- Shows the tail light of a small drone and fills a window in the body's skin.
- Datum: centre line, on the joint between the body's halves, at the plane where the lamp's flange ends. x points out of the tail, z up.
- Window in the upper half: 21 mm wide, from the joint to z = 6.5, open below until the halves close.
- Skin to continue: on the centre line it lies at x = 6.5 at the joint and 4.0 at the window's top. It curves back 0.9 mm toward the window's sides.
- Upright pegs on the lower half, near y = ±12, leave a slot from x = -0.15 to 1.3 on each side.
- Lamp: 3 mm red LED on the centre line at z = 3.2, reaching x = 3.6.
- Must drop in from above without tools and be held by the closed body. 150,000 needed a year.

Light has to pass and the tail gets knocked, so I mould it in polycarbonate. The body is a plug 20.8 mm wide and 6.4 high, which leaves 0.1 mm a side in the window. Its outer face follows the skin and stands 0.2 mm proud.

An ear 1.1 mm thick on each side drops into the slot between the pegs and reaches past the window's edge, so the closed shell traps the lens without a screw.

Filled solid, the plug would be up to 6.7 mm thick and would sink as it cools. A lamp socket, 3.2 mm across and 3.7 deep, takes out the middle, and a pocket 6.4 x 3.8 mm and 2.9 deep lies on each side of it. Between about 1 and 3 mm of plastic is left in front, since the skin slopes. All three open to the back, so the mould pulls along the light's path. The gate goes on an ear, where the shell hides its mark.

The part in CadQuery (millimetres):

```python
"""Tail lens, drawn where it sits in the body: the brief's datum is at x = -57.6, y = 0, z = 24, and the way out of the tail is -x."""

import math
import cadquery as cq

DRAFT = 1.0
SLIP = 0.2
SEAM = 24  # height of the joint between the body's halves
PLAN = [(-61.7, 17.3), (-56.5, 21.6)]  # the tail's corner and the next one
TAIL_BOW = 2.4
UPPER_LEAN = (35, (4.3, 1.4))  # knee height, and how far the tail and the side next to it have moved in there
LAMP_D = 3
TAIL_LENS = dict(half=10.5, top=30.5, back=-57.6, lamp_z=27.2, ear=2.4)


def lean(height, angle=DRAFT):
    return abs(height) * math.tan(math.radians(angle))


def rounded(width, height, radius):
    return cq.Sketch().rect(width, height).vertices().fillet(radius)


def tail_form():
    """The tail end of the body's leaning sides above the seam."""
    knee, (i, j) = UPPER_LEAN
    (x, y), (x1, y1) = PLAN
    run, rise = x1 - x, y1 - y
    knee_x = x + i
    knee_y = y + (i * rise - j * math.hypot(run, rise)) / run
    inner = -50
    return (
        cq.Workplane("XY", origin=(0, 0, SEAM))
        .moveTo(x, -y)
        .threePointArc((x - TAIL_BOW, 0), (x, y))
        .lineTo(inner, y)
        .lineTo(inner, -y)
        .close()
        .workplane(offset=knee - SEAM)
        .moveTo(knee_x, -knee_y)
        .threePointArc((knee_x - TAIL_BOW, 0), (knee_x, knee_y))
        .lineTo(inner, knee_y)
        .lineTo(inner, -knee_y)
        .close()
        .loft(ruled=True)
    )


def window_plug(sizes, front):
    """The part of the body's outer form that fills a notch in the upper shell, drafted along x."""
    half, high = sizes["half"] - SLIP / 2, (sizes["top"] - SLIP / 2 - SEAM) / 2
    depth = front - sizes["back"]
    less = 2 * lean(depth)
    plug = (
        cq.Workplane("YZ", origin=(sizes["back"], 0, SEAM + high))
        .placeSketch(
            rounded(2 * half, 2 * high, 1.5),
            rounded(2 * half - less, 2 * high - less, 1.5).moved(cq.Location(cq.Vector(0, 0, depth))),
        )
        .loft(ruled=True)
    )
    return plug.intersect(tail_form().translate((math.copysign(0.2, front), 0, 0)))


def lens_pockets():
    """The lamp's socket between two pockets."""
    face = cq.Workplane("YZ", origin=(TAIL_LENS["back"], 0, TAIL_LENS["lamp_z"]))
    socket = face.circle((LAMP_D + SLIP) / 2).extrude(-3.7)
    pocket = (
        cq.Workplane("YZ", origin=(TAIL_LENS["back"], 6, TAIL_LENS["lamp_z"] - 0.1))
        .placeSketch(rounded(6.4, 3.8, 0.8))
        .extrude(-2.9, taper=DRAFT)
    )
    return socket.union(pocket).union(pocket.translate((0, -12, 0)))


def make_tail_lens():
    back, wide = TAIL_LENS["back"], TAIL_LENS["half"] + TAIL_LENS["ear"]
    ears = cq.Workplane("XY", origin=(back - 1.1, -wide, SEAM)).box(
        1.1, 2 * wide, TAIL_LENS["top"] - SLIP / 2 - SEAM, centered=False
    )
    return window_plug(TAIL_LENS, -67).union(ears).cut(lens_pockets())


result = make_tail_lens()
```
